Between the hours and minutes of a clock with white segments 16 mm wide, two fixed round dots form the colon. Each sits in a 5.3 mm hole through a black acrylic panel 2 mm thick; the holes are 40 mm apart. From the panel's front face, there are 28 mm of free space ahead up to the window, and a circuit board lies 6.9 mm behind.

The dots should match the segments in colour and look about as heavy, sit square to the panel and show no marks from in front. They bear no load beyond their own weight, stay indoors and are never removed. 4,000 a year are needed.

White ABS gives colour right through, and moulding makes disc and peg in one shot with no painting. At 15 mm across, the dot looks about as heavy as a 16 mm segment. Its face is crowned by 0.4 mm and stands 4.5 mm ahead of the panel.

A 5 mm peg goes into the 5.3 mm hole, which leaves room for glue. It reaches 2.5 mm past the panel's front, so 0.5 mm shows behind, well short of the board. So narrow a peg wouldn't square the disc by itself. Four ribs behind the disc do that: they reach out to a radius of 4 mm and stand on the panel round the hole.

The disc's rim is 1.7 mm thick. A solid peg would draw a sink mark into the face, so it is hollow, with a wall of about 1 mm, and the ribs are 1.1 mm thick. The disc in front of them is 2 mm thick, so ribs and peg wall come to about 55% of it, where an ABS face stays free of marks up to about 60%. With a rim of 1.2 mm they would come to about 73%, and faint sink marks could show in front. The mould parts at the back of the rim, and the gate sits there at the edge, away from the face.

The model, in CadQuery:

```python
"""Colon dot. Its crown lies on z = 0, and z runs back to the panel, whose front face is at z = 4.5.
CARRIER_Y and DOT_Y are the depths of that face and of the crown behind the clock's front.
"""

import math
import cadquery as cq

DRAFT = 1
LEAD_IN = 0.4
CARRIER_Y = 31.5
DOT_D = 15
DOT_Y = 27
DOT_T, DOT_CROWN = 1.7, 0.4  # a thinner rim would let ribs and peg draw sink marks into the face
DOT_PEG, DOT_PEG_L, DOT_CORE, DOT_RIB, DOT_RIB_R = 5, 2.5, 3, 1.1, 4  # a hollow peg with four ribs that stand on the panel


def slope(degrees):
    return math.tan(math.radians(degrees))


seat, under = CARRIER_Y - DOT_Y, DOT_CROWN + DOT_T
end, lean = seat + DOT_PEG_L, slope(DRAFT)

crown_r = ((DOT_D / 2) ** 2 + DOT_CROWN**2) / (2 * DOT_CROWN)
half_angle = math.atan2(DOT_CROWN, DOT_D / 2)
dot = (
    cq.Workplane("XZ")
    .moveTo(0, 0)
    .threePointArc(
        (crown_r * math.sin(half_angle), crown_r * (1 - math.cos(half_angle))),
        (DOT_D / 2, DOT_CROWN),
    )
    .lineTo(DOT_D / 2, under)
    .lineTo(DOT_PEG / 2 + lean * (seat - under), under)
    .lineTo(DOT_PEG / 2, seat)
    .lineTo(DOT_PEG / 2, end - LEAD_IN)
    .lineTo(DOT_PEG / 2 - LEAD_IN / 2, end)
    .lineTo(DOT_CORE / 2, end)
    .lineTo(DOT_CORE / 2 - lean * (end - under), under)
    .lineTo(0, under)
    .close()
    .revolve(360, (0, 0), (0, 1))
)

rib_start = DOT_CORE / 2 + LEAD_IN
ribs = (
    cq.Workplane("XY", origin=(0, 0, under))
    .polarArray((rib_start + DOT_RIB_R) / 2, 0, 360, 4)
    .rect(DOT_RIB_R - rib_start, DOT_RIB)
    .extrude(seat - under, taper=DRAFT)
)

result = dot.union(ribs)
```
